An infrared emitter in a toy cannon needs its light gathered into a beam of roughly 8° to each side, strong enough to be sensed at 1 m. Distances run forward from the emitter board's face: a white tube ends at 4.2 mm with a 7.2 mm bore, a ring with a 10.0 mm hole fills the space from 4.2 to 5.3 mm, and a dark cup with an 8.0 mm bore runs from 5.3 to 7.5 mm. These parts are stacked from behind and screwed together, which may also hold the lens. A muzzle around it keeps off knocks, and 100,000 are made a year.

Clear acrylic passes near infrared and moulds to a polished optical face. The muzzle takes the knocks, so a tougher plastic is not needed.

The short distance to the emitter asks for a strong lens, so both faces bulge. The front radius is 5.6 mm, the rear 8.5 mm, and the thickness 4.4 mm. With an index of 1.49 the focal length is about 7.7 mm. The rear focus lies about 5.7 mm behind the rear face, but the board is only 3.45 mm behind it, so the light leaves as a spreading beam and not a thin pencil. The 8° is an estimate to be tested.

A flange 9.7 mm across and 1.1 mm thick fits the ring's hole and is clamped between tube and cup, so no glue comes near the optics. The barrel, 7.8 mm across, leaves 0.1 mm all round in the cup.

The model, in FreeCAD:

```python
"""Lens. A clear biconvex lens, which gathers the emitter's light into a beam of 8 degrees to each side.

+Z points forward, and z = 0 lies 7.5 mm in front of the emitter board's face.
"""

import math

import FreeCAD as App
import Part
from FreeCAD import Vector

CUP_FLOOR = -1.2
BEZEL_R, LENS_R = 5.1, 4.0
LENS_FRONT, LENS_BACK = 0.35, -4.05
GUIDE_Z = -2.2
BAFFLE_Z = -3.3


def lens_arc(apex_z, rim_r, rim_z):
    """Arc from the apex on the Z axis, where it runs square to the axis, to the rim."""
    sag = apex_z - rim_z
    radius = (rim_r**2 + sag**2) / (2 * sag)
    half = math.atan2(sag, rim_r)
    middle = Vector(radius * math.sin(half), 0, apex_z - radius * (1 - math.cos(half)))
    return Part.Arc(Vector(0, 0, apex_z), middle, Vector(rim_r, 0, rim_z)).toShape()


front_r, back_r = LENS_R - 0.12, LENS_R - 0.5
rim = Part.makePolygon([
    Vector(back_r, 0, BAFFLE_Z),
    Vector(BEZEL_R - 0.25, 0, BAFFLE_Z),
    Vector(BEZEL_R - 0.25, 0, GUIDE_Z),
    Vector(LENS_R - 0.1, 0, GUIDE_Z),
    Vector(front_r, 0, CUP_FLOOR),
])
front = lens_arc(LENS_FRONT, front_r, CUP_FLOOR)
axis = Part.LineSegment(Vector(0, 0, LENS_FRONT), Vector(0, 0, LENS_BACK)).toShape()
back = lens_arc(LENS_BACK, back_r, BAFFLE_Z)

profile = Part.Face(Part.Wire(rim.Edges + [front, axis, back]))
lens = profile.revolve(Vector(0, 0, 0), Vector(0, 0, 1), 360)

result = Part.makeSolid(lens.Shells[0])
Part.show(result)
```
